Two jobs for one small ring on a vertical ball screw: clamp the thrust bearings' outer rings, and give a friction brake disc its running surface. Datum: the screw's axis and the top of the bearings.

The outer ring to be clamped is 17 mm outside and 13.5 inside. The housing above has an M20 x 1 thread, full from 2 mm to 9.5 mm height. On the screw, a spacer and locknut turn with it, up to 11.6 mm across and 4.5 mm high; the journal above is 6 mm. The disc is 13.4 mm across, and its underside runs dry at height 6, pressed down with 14 to 20 N at up to 840 rpm. A coupling starts at 9.5 mm.

Bearing thrust reaches 1,300 N at stall. The ring is tightened from above. 120 a year.

The brake needs a smooth track that doesn't rust in dry running, so I turn the ring from 303 stainless steel. Bearing face, nose, bore and thread are cut in one chucking, so the ring clamps square. The track follows in a second.

A plain nose, 16.6 mm across and 4.5 mm long, reaches past the housing thread's run-out to the bearing. The M20 x 1 thread covers the other 4.5 mm of the 9 mm height. At stall it shears at about 1,300 / (π × 19 × 4.5 / 2) = 10 MPa.

Inside, a 14 mm bore clears the locknut. A step 1 mm thick with an 8 mm hole closes it at height 5 to 6, half a millimetre above the nut. Its upper side is the track. The 14 mm bore above it surrounds the disc with 0.3 mm a side.

A slot across the top, 2.5 mm wide and 1.2 mm deep, takes the key.

The part in CadQuery (millimetres):

```python
"""Retaining ring. Its nose clamps the bearings' outer rings. The locknut turns under the track, and the friction disc on it."""

import cadquery as cq

LEAD_IN = 0.3
BLOCK_THROAT = 14
RING_D, RING_PITCH, RING_H, RING_SLOT_W, RING_SLOT = 20, 1, 9, 2.5, 1.2
RING_NOSE_D, RING_NOSE_L = 16.6, 4.5  # the plain nose reaches past the thread's run-out to the bearings
TRACK_Z, TRACK_T, TRACK_BORE = 6, 1, 8  # the friction disc runs on this step inside the retaining ring

r, nose, bore, c = RING_D / 2, RING_NOSE_D / 2, TRACK_BORE / 2, 0.6 * RING_PITCH
throat = BLOCK_THROAT / 2

ring = (
    cq.Workplane("XZ")
    .polyline([
        (throat, 0), (nose - LEAD_IN, 0), (nose, LEAD_IN), (nose, RING_NOSE_L), (r - c, RING_NOSE_L), (r, RING_NOSE_L + c),
        (r, RING_H - c), (r - c, RING_H), (throat + LEAD_IN, RING_H), (throat, RING_H - LEAD_IN),
        (throat, TRACK_Z), (bore, TRACK_Z), (bore, TRACK_Z - TRACK_T), (throat, TRACK_Z - TRACK_T),
    ])
    .close()
    .revolve(360, (0, 0), (0, 1))
)
slot = cq.Workplane("XY", origin=(0, 0, RING_H)).rect(2 * RING_D, RING_SLOT_W).extrude(-RING_SLOT)

result = ring.cut(slot)
```
